A toy astronaut holds his left arm straight out in front of him. Please design that arm, sleeve and glove included; 100,000 a year.

Datum: the arm's axis at the shoulder, with x forward, y outward and z up. The chest's side lies at y −2.6. From there a rectangular socket runs inward to y −10, where the right arm's begins. It spans x −1.92 to 4.32 and z −2.92 to 1.02, with rounded corners. It forms only when the chest's two halves are cemented together.

The backpack leaves room back to x −3.4. A fixed plate stands at x 15.3. The top of a prong lies at z −5.1, and a round boss on it, 14.6 mm across, has its centre at x 9.8, z −10.4.

Children will pull the figure about by this arm: allow 67 N. It must have no sharp or thin tips.

A child will twist this arm as well as pull it, so it ends in a rectangular tenon, 6.2 × 3.9 mm, which can't turn in its socket. The tenon reaches 6.8 mm into the chest and stops 0.6 mm short of the middle, to leave room for the stub of the mould's gate. About 120 mm² of its sides is cemented, so 67 N straight out of the chest asks 0.6 MPa of the joint. Pulled outward by the hand, 10 mm ahead of the tenon's middle, 67 N also bends the tenon with 670 N mm. On 25 mm³ that is 27 MPa, and with the pull itself about 30 MPa at the root. Pulled upward by the hand, 67 N twists the tenon with the same 670 N mm. That is 30 MPa of shear on its broad sides, with 11 MPa of bending, and together they weigh like a plain pull of 54 MPa. A soft PVC tears at 10 to 20 MPa, so the arm is moulded in a tough, rigid grade that yields at no less than 45 MPa, or 26 MPa in shear. The broad sides then yield a little, but the whole tenon takes 37 mm³ × 26 MPa, about 960 N mm of twist, before it gives way; a brittle grade would crack. The first mouldings must be pulled upward with 67 N too.

Sleeve, cuff, hand and tenon are one moulding of this rigid PVC, parted lengthwise through sleeve and fingers. The sleeve is 6.6 mm across and cut flat where it lies against the chest.

Thumb and three fingers are 2.3 mm thick with round ends, so they don't scratch. The fingertips reach 14.3 mm forward and clear the plate by 1 mm. The bevel at the sleeve's front edge begins 1.6 mm before the sleeve's end, and clears the boss by about 0.3 mm. A bevel that began 0.6 mm before the end would clear it by no more than 0.03 mm, which the scatter of mouldings would use up. Three shallow folds, 0.2 mm deep, mark the sleeve.

The part in FreeCAD (millimetres):

```python
"""Left arm, in a tough, rigid PVC that yields at no less than 45 MPa."""

import math
import FreeCAD as App
import Part
from FreeCAD import Vector

GATE_ROOM = 0.6  # for what a mould's gate leaves standing
LEAD_IN = 0.3  # chamfer round the tenon's inner end
SHOULDER, ARM_D, ARM_L, ARM_FLAT_Y = (-0.6, 10, 18.6), 6.6, 8.8, 7.4
TENON_X, TENON_Z, TENON_R = (-1.9, 4.3), (-2.9, 1), 0.6  # from the shoulder; each arm's tenon all but reaches the middle of the chest


def turned(points, arc=None):
    """A solid of revolution about x through points (x, r), closed by an arc if there is one."""
    outline = Part.makePolygon([Vector(x, y, 0) for x, y in points])
    if arc:
        outline = Part.Wire([outline, arc.toShape()])
    return Part.Face(outline).revolve(Vector(0, 0, 0), Vector(1, 0, 0), 360)


def tenon_section(y, grow=0):
    """The tenon's rounded outline at y."""
    radius = TENON_R + grow
    x0, x1 = TENON_X[0] + TENON_R, TENON_X[1] - TENON_R
    z0, z1 = TENON_Z[0] + TENON_R, TENON_Z[1] - TENON_R
    corners = []
    for x, z, start in ((x1, z1, 0), (x0, z1, 90), (x0, z0, 180), (x1, z0, 270)):
        angles = [math.radians(start + a) for a in (0, 45, 90)]
        corners.append([Vector(x + radius * math.cos(a), y, z + radius * math.sin(a)) for a in angles])
    edges = []
    for corner, following in zip(corners, corners[1:] + corners[:1]):
        edges.append(Part.Arc(*corner).toShape())
        edges.append(Part.LineSegment(corner[2], following[0]).toShape())
    return Part.Wire(edges)


def make_left_arm():
    """Sleeve with its folds and cuff, and a gloved hand; z = 0 on the arm's axis, y = 0 on its middle."""
    r, flat = ARM_D / 2, ARM_FLAT_Y - SHOULDER[1]
    half = math.sqrt(0.5)
    folds = [p for k in range(3) for p in ((0.3 + 0.9 * k, r), (0.7 + 0.9 * k, r - 0.2), (1.1 + 0.9 * k, r))]
    arm = turned(
        [(0, r), *folds, (ARM_L - 1.6, r), (ARM_L, r - 0.6), (ARM_L + 0.1, 0), (-r, 0)],  # the long bevel clears the prong's boss
        Part.Arc(Vector(-r, 0, 0), Vector(-r * half, r * half, 0), Vector(0, r, 0)),
    )

    palm = turned([(0, 0), (0, 2.3), (1.6, 2.1), (2.8, 1.2), (3.1, 0), (0, 0)])  # the palm
    palm.translate(Vector(ARM_L - 0.5, 0, 0.3))
    arm = arm.fuse(palm)

    finger_r = 2.3 / 2
    root = 0.5  # each finger starts inside the palm
    for angle, length in ((68, 3.9), (24, 5), (0, 5.1), (-24, 4.4)):  # thumb and fingers
        end = length - 1
        finger = turned(
            [(end + finger_r, 0), (root, 0), (root, finger_r), (end, finger_r)],
            Part.Arc(
                Vector(end, finger_r, 0),
                Vector(end + finger_r * half, finger_r * half, 0),
                Vector(end + finger_r, 0, 0),
            ),
        )
        finger.Placement = App.Placement(Vector(ARM_L + 0.2, 0, 0.6), App.Rotation(Vector(0, 1, 0), -angle))
        arm = arm.fuse(finger)

    arm = arm.cut(Part.makeBox(30, 5, 20, Vector(-10, flat - 5, -10)))

    tenon_l = SHOULDER[1] - GATE_ROOM
    taper = tenon_l * math.tan(math.radians(0.5))
    tenon = Part.makeLoft([tenon_section(0), tenon_section(-tenon_l, -taper)], True, True)
    tenon = tenon.makeChamfer(LEAD_IN, [e for e in tenon.Edges if e.CenterOfMass.y < -tenon_l + 0.01])
    return arm.fuse(tenon).removeSplitter()


result = make_left_arm()
Part.show(result)
```
